A rod holds a robot's tool plate at its set tilt. This bracket stands on the plate and carries the rod's pin.

Datum: the right wrist's axis and the tool's middle plane; x right, y up, z outward.
- The pin's axis is parallel to the wrist's, at x = -82.9, y = 55.9. The pin has an 18 mm shank, a 12 mm spigot 7.5 mm long, and an M8 screw from behind. Its shank starts at z = 57.
- The plate is titanium and offers a flat seat at y = 5, from x = -91.9 to -51.9 and z = 42 to 57, with a step 1 mm high along its inner edge. Two M8 × 25 screws come up through 9 mm holes in it at x = -82.9 and -60.9, with 11 mm of their length below the seat.
- The rod pulls or pushes with up to 1,000 N at z = 95, anywhere from up and down to sideways along x, as the arms move and the plate tilts.
- The pin must stay parallel to the wrist.
- It moves with the tool and is washed with caustic foam. 50 a year.

The rod acts 45.5 mm outside the bracket's middle, so 1,000 N tries to tip it with 45.5 Nm across a seat only 15 mm deep. The bracket uses all of that depth. Two M8 screws at some 14 kN each hold the joint closed up to about 28,000 × 0.015 / 6 = 70 Nm.

Pulled sideways, the same 45.5 Nm twists the bracket on its seat. The step behind lines the bracket up but is too low to count on, so friction must hold it. The screws stand 22 mm apart, so the seat must hold 45,500 / 22 = 2,070 N at each, or some 2,130 N with its half of the pull. The rod also pulls 50.9 mm above the seat, which takes 1,000 × 50.9 / 22 = 2,310 N off the clamping at one screw and leaves some 11,700 N. That takes a friction of 2,130 / 11,700 = 0.18. Clean, dry titanium on titanium gives some 0.3, so both faces are degreased before they are bolted together.

Titanium grade 2 keeps the moving tool light and needs no paint. A 15 mm plate is laser cut to a shape that fills the 40 mm seat, rises 12 mm at the heel and then tapers to a 9 mm radius round the pin.

Machining follows where position matters. The foot is faced square to the sides, 50.9 mm below the pin, because any error there leans the pin out of parallel. The pin's spigot gets a 12 mm seat, 8 mm deep, with a 9 mm hole behind for its screw. The foot's threads are 16 mm deep, and the screws fill 14 mm of them.

CAD program (CadQuery, mm):

```python
"""Lug. Its foot is milled square to its faces, for it sets the rod's pin parallel to the wrist.

The origin is the pin's axis in the lug's outer face, at x = -82.9, y = 55.9, z = 57 from the brief's datum; the axes point the same way.
"""

import math
import cadquery as cq

CRANK_LONG, CRANK_LONG_ANGLE = 100, 146
BOLT = 8
BOLT_CLEAR = 9
TOOL_T = 12
LUG_SEAT = 1
LUG_W, LUG_R, LUG_HEEL, LUG_SCREWS = 40, 9, 12, 22
LUG_T, LUG_TAP, LUG_SPIGOT = 15, 16, (12, 8)


def polar(radius, angle, about=(0, 0)):
    return (about[0] + radius * math.cos(math.radians(angle)), about[1] + radius * math.sin(math.radians(angle)))


def bearing_of(a, b):
    """Direction from a to b, in degrees."""
    return math.degrees(math.atan2(b[1] - a[1], b[0] - a[0]))


LONG_TIP = polar(CRANK_LONG, CRANK_LONG_ANGLE)
LUG_H = LONG_TIP[1] - TOOL_T / 2 + LUG_SEAT
LUG_HOLES = [((LUG_W + side * LUG_SCREWS) / 2 - LUG_R, -LUG_T / 2) for side in (-1, 1)]


def lug_outline(foot=LUG_H):
    heel = (LUG_W - LUG_R, LUG_HEEL - LUG_H)
    # The sloping side leaves the heel's corner and touches the round head at this angle.
    touch = bearing_of(heel, (0, 0)) - math.degrees(math.acos(-LUG_R / math.hypot(*heel)))
    return (
        cq.Workplane("XY")
        .moveTo(-LUG_R, -foot)
        .lineTo(heel[0], -foot)
        .lineTo(*heel)
        .lineTo(*polar(LUG_R, touch))
        .threePointArc(polar(LUG_R, (touch + 180) / 2), (-LUG_R, 0))
        .close()
    )


part = (
    lug_outline()
    .extrude(-LUG_T)
    .faces(">Z")
    .workplane(origin=(0, 0, 0))
    .cboreHole(BOLT_CLEAR, *LUG_SPIGOT)
)
screws = (
    cq.Workplane("XZ", origin=(0, -LUG_H, 0))
    .pushPoints(LUG_HOLES)
    .circle(BOLT / 2)
    .extrude(-LUG_TAP)
)

result = part.cut(screws)
```
